A mapping drone needs a fixed fin on its foam tail cone, with at least 0.05 m² of side area including the rudder. Heights are from the floor of the fin's seat in the cone, distances forward from the rudder's hinge line. The seat may be 210 mm long and 36 mm wide; the cone's crest lies 12 mm above its floor at the hinge line and 22 mm at the front. Three pin hinges, leaves 4 × 13 × 3 mm, sit at heights 37, 126 and 215 mm; the rudder fills heights 15 to 244 mm and swings 25° each way. A servo box, 52 × 52 mm and 14.6 mm deep, goes into the right side, centred 94 mm forward at height 79 mm, and its lead runs down into the cone. A gust pushes sideways with 20 N. 600 a year.

The weak place is the servo box, which takes most of the thickness away, so the fin is moulded solid in bead foam and about 22 mm thick there. At the bottom of the box the gust leaves about 1.9 N m. The foam beside the box, about 138 × 17 mm, has a section modulus of 138 × 17² / 6 = 6,600 mm³: 0.28 MPa, unless the glued-in box shares the load. That needs a test.

The fin is 289 mm high and tapers toward its top, with 0.059 m² above the cone, rudder included. Its root spreads by 6 mm on each side into a blend, which gives the glue a wide foot in the seat.

The rear edge stops 0.7 mm ahead of the hinge line; above the rudder the fin keeps its full length. Hinge slots, servo pocket and the 4 mm groove for the lead all open to the right, so everything is fitted from one side.

CAD program (CadQuery, mm):

```python
"""Fin.

x points right, y forward and z up, from the aircraft's datum: the floor of the fin's seat lies on z = 142, the rudder's hinge line on x = 0, y = -943.
"""

import math
import cadquery as cq

JOINT_Y = -722
BULKHEAD_DEPTH = 6
CONE = [
    (JOINT_Y - BULKHEAD_DEPTH, 50, 64, 165, 109, 2.8, 3.4), (-800, 43, 70, 162, 111, 2.7, 3.2), (-880, 36, 76, 158, 112, 2.6, 3),
    (-950, 30, 82, 154, 113, 2.6, 2.8), (-995, 26, 87, 151, 113, 2.6, 2.6), (-1024, 22, 92, 147, 113, 2.5, 2.4),
    (-1043, 17, 97, 136, 112, 2.3, 2.2), (-1052, 12, 100, 124, 110, 2.1, 2.1), (-1056, 7, 103, 115, 108, 2, 2)]
EDGE = 3
GAP = 0.7  # each side of a hinge line
TAIL_FOIL = [(0, 0), (0.004, 0.18), (0.015, 0.34), (0.04, 0.54), (0.08, 0.71), (0.14, 0.87), (0.21, 0.96), (0.3, 1), (0.4, 0.97), (0.52, 0.87), (0.64, 0.71),
             (0.76, 0.51), (0.88, 0.27), (1, 0)]  # share of the chord, share of the half thickness
FIN = [(142, -743, -1005, 22), (200, -753, -1003, 22), (270, -769, -999, 21), (340, -785, -995, 19), (385, -796, -991, 17), (406, -804, -989, 15),
       (420, -822, -988, 12), (428, -860, -987, 8), (431, -930, -986, 4)]
FIN_BLEND = [(-2, 6), (0, 3.6), (3, 1.8), (7, 0.6), (12, -0.5)]  # at its root: height over the cone's crest, and how far it stands out
RUDDER_Y, RUDDER_Z, RUDDER_HINGES, RUDDER_HORN_AT, RUDDER_SERVO = -943, (157, 388), (179, 268, 357), (-959, 233), (9.6, -849)
GATE_RELIEF = (8, 1)  # width and depth of the room that the foam leaves for a gate's vestige
HOLDER = 52
HOLDER_DEPTH = 14.6
HOLDER_ARM_X = 11.8
PIN_HINGE = (4, 13, 3)  # width, length of a leaf, thickness
FAR = 1500


def block(x0, x1, y0, y1, z0, z1):
    return cq.Workplane("XY").box(x1 - x0, y1 - y0, z1 - z0, centered=False).translate((x0, y0, z0))


def between(table, key):
    """The row of a table at a value of its first column."""
    rows = sorted(table)
    a, b = next(((a, b) for a, b in zip(rows, rows[1:]) if key <= b[0]), rows[-2:])
    return [u + (v - u) * (key - a[0]) / (b[0] - a[0]) for u, v in zip(a, b)]


def lofted(rows, section):
    """A smooth solid through a table's rows. More rows are put between them on curves that never overshoot."""
    parts = math.ceil(18 / (len(rows) - 1))
    steps = [math.hypot(b[0] - a[0], max(abs(v - u) for u, v in zip(a[1:], b[1:])) / 2) for a, b in zip(rows, rows[1:])]
    rates = [[(v - u) / h for u, v in zip(a, b)] for a, b, h in zip(rows, rows[1:], steps)]
    slopes = [rates[0], *([2 * p * q / (p + q) if p * q > 0 else 0 for p, q in zip(a, b)] for a, b in zip(rates, rates[1:])), rates[-1]]
    fine = [[(1 + 2 * t) * (1 - t) ** 2 * a + t * (1 - t) ** 2 * h * p + t * t * (3 - 2 * t) * b + t * t * (t - 1) * h * q
             for a, b, p, q in zip(rows[k], rows[k + 1], slopes[k], slopes[k + 1])] for k, h in enumerate(steps) for t in (i / parts for i in range(parts))]
    return cq.Solid.makeLoft([section(row) for row in (*fine, rows[-1])])


def tail_points(lead, trail, thick):
    """Points of a fin section: y, and the distance to the left."""
    half = [(lead + (trail - lead) * f, (thick - EDGE * 0.3) / 2 * t + EDGE * f / 2) for f, t in TAIL_FOIL]
    return [(y, -h) for y, h in half[::-1]] + half[1:]


def foil(points):
    """An aerofoil as one curve round the nose and a straight trailing edge."""
    run = [f + 0.12 * math.sqrt(f) for f, _ in TAIL_FOIL]
    spots = [cq.Vector(-left, y, z) for y, left, z in points]
    return cq.Wire.assembleEdges([
        cq.Edge.makeSpline(spots, parameters=[-t for t in run[::-1]] + run[1:]),
        cq.Edge.makeLine(spots[-1], spots[0]),
    ])


def inset(points, wall):
    """The points of an aerofoil moved in by a wall."""
    moved = []
    for k, (y, z) in enumerate(points):
        (y0, z0), (y1, z1) = points[max(k - 1, 0)], points[min(k + 1, len(points) - 1)]
        run = math.hypot(y1 - y0, z1 - z0)
        moved.append((y - wall * (z1 - z0) / run, z + wall * (y1 - y0) / run))
    return moved


def fin_section(row):
    return foil([(y, left, row[0]) for y, left in tail_points(*row[1:])])


def blend_section(height, growth, level=None):
    """A section through the blend at the fin's root; it slopes with the cone's crest, or lies at a level."""
    (y0, _, _, z0, *_), (y1, _, _, z1, *_) = CONE[0], CONE[3]
    points = inset(tail_points(*between(FIN, z0 + height)[1:]), -growth)
    return foil([(y, left, level or z0 + (z1 - z0) * (y - y0) / (y1 - y0) + height) for y, left in points])


RUDDER_HOLDER_Z = RUDDER_HORN_AT[1] - HOLDER_ARM_X

x, y = RUDDER_SERVO
skin = lofted(FIN, fin_section)
blend = cq.Solid.makeLoft([blend_section(*FIN_BLEND[0], FIN[0][0]), *(blend_section(*row) for row in FIN_BLEND)], True)
part = (
    cq.Workplane(obj=skin)
    .union(cq.Workplane(obj=blend))
    .cut(block(-20, 20, -FAR, RUDDER_Y + GAP, 0, RUDDER_Z[1]))
)

# slots for pin hinges
width, leaf, thick = PIN_HINGE
for z in RUDDER_HINGES:
    part = part.cut(block(-thick / 2, 30 - thick / 2, RUDDER_Y - leaf - 0.5, RUDDER_Y + leaf + 0.5, z - width / 2, z + width / 2))

part = part.cut(block(x - HOLDER_DEPTH, 20, y - HOLDER / 2, y + HOLDER / 2, RUDDER_HOLDER_Z - HOLDER / 2, RUDDER_HOLDER_Z + HOLDER / 2))
part = part.cut(
    cq.Workplane("YZ", origin=(x - HOLDER_DEPTH, y, RUDDER_HOLDER_Z)).circle(GATE_RELIEF[0] / 2).extrude(-GATE_RELIEF[1])
)  # behind the holder's sprue
part = part.cut(block(1, 20, y - 2, y + 2, 0, RUDDER_HOLDER_Z))  # groove of the servo's lead

result = part
```
